A spring-loaded stay holds up the lid of a parts washer. Its rod pivots on a bracket on the inside of the tub's back wall. Design the bracket. Datum: the pivot's axis, which is horizontal and parallel to the wall.

- The wall's face is 31.1 mm behind the pivot. A stiffener 30 mm wide backs it outside. The wall must not be pierced.
- The wall starts to curve into the rim 4.5 mm above the pivot.
- The rod is 9.5 mm thick and turns on a 5 mm pin. It swings from 26° off vertical, lid open, to 7° below horizontal, lid shut.
- With the lid shut, a channel 16 mm wide slides along the rod to within 18 mm of the pivot.
- Load as the lid leaves its open stop: 85 N down and 32 N towards the wall. Lid shut: 178 N straight at the wall.
- Vapour and splashes of alkaline cleaner.
- 4,000 a year.

The rod has to be held on both sides, so the bracket is a U with two ears, 10.2 mm apart inside. That leaves the rod about 0.3 mm a side. The 5.4 mm pin holes lie 31.1 mm from the wall, and the ears end 7 mm beyond them, 11 mm clear of the channel when the lid is shut.

The open lid tries to peel the bracket's top off the wall. The back therefore runs 50 mm down from the pivot but only 4 mm up, where the rim's curve begins. About its lower end, 85 N x 31 mm - 32 N x 50 mm leaves 1.0 N m, so the top is pulled by only 19 N. The ears taper from 38 mm deep at the pin to 10 mm at the foot.

In 1.52 mm DC01 the pin bears with 178 N / (2 x 5 x 1.52 mm) = 12 MPa.

The blank is laser cut, then pushed into a U-die by a 10.2 mm wide punch in a small press, both ears in one stroke, as the narrow gap between deep ears leaves little room for a brake's punch. It is tumbled, welded in and powder coated with the tub.

The part in build123d (millimetres):

```python
"""Tank bracket. The wall's face is z = 0 and y points up; the pivot's axis, the brief's datum, runs along x at y = 0, z = 31.09."""

from build123d import *

GA20 = 0.91
GA16 = 1.52
PIN_HOLE = 5.4
TANK_W = 450
WALL_Y = TANK_W / 2 - GA20
STAY_FOOT = (0, 193, 838)
EAR_R = 7
TANK_BRACKET_GAP = 10.2
TANK_BRACKET_H = 54


def strip(points, t, radius=None):
    """Section of folded sheet about its middle line; the inside radius is one thickness unless given."""
    with BuildLine() as middle:
        FilletPolyline(*points, radius=(radius or t) + t / 2) if len(points) > 2 else Line(*points)
    with BuildSketch() as section:
        for edge in middle.edges():
            left, right = ([round(edge @ u + (edge % u).rotate(Axis.Z, turn) * t / 2, 5) for u in (0, 0.5, 1)] for turn in (90, -90))
            with BuildLine():
                for side in (left, right):
                    Line(side[0], side[2]) if edge.geom_type == GeomType.LINE else ThreePointArc(*side)
                Line(left[0], right[0])
                Line(left[2], right[2])
            make_face()
    return section.sketch


def fold(plane, points, t, length, radius=None):
    """A folded section on a plane, run out evenly to both sides."""
    with BuildPart() as folded:
        with BuildSketch(plane):
            add(strip(points, t, radius))
        extrude(amount=length / 2, both=True)
    return folded.part


def trough(plane, width, height, t, length):
    """A U of these outside sizes with its back on the origin; a negative height hangs down."""
    x, y = (width - t) / 2, t / 2 if height > 0 else -t / 2
    return fold(plane, [(-x, height), (-x, y), (x, y), (x, height)], t, length)


def clevis(gap, outline, pin):
    """A U bracket, back on z = 0, whose ears have this outline in y and z, rounded at its last two corners."""
    with BuildPart() as bracket:
        add(trough(Plane.XZ, gap + 2 * GA16, pin[1] + EAR_R, GA16, 200))
        with BuildSketch(Plane.YZ) as ear:
            Polygon(*outline, align=None)
            fillet(ear.vertices().group_by(Axis.Y)[-1], EAR_R - 1)
            with Locations(pin):
                Circle(PIN_HOLE / 2, mode=Mode.SUBTRACT)
        extrude(amount=gap, both=True, mode=Mode.INTERSECT)
    return bracket.part


reach, top, root = WALL_Y - STAY_FOOT[1], 4, 5
foot = top - TANK_BRACKET_H
outline = [(foot, 2 * root), (foot, 0), (top, 0), (top, root), (EAR_R + 1, reach + EAR_R), (-EAR_R, reach + EAR_R)]

result = clevis(TANK_BRACKET_GAP, outline, (0, reach))
```
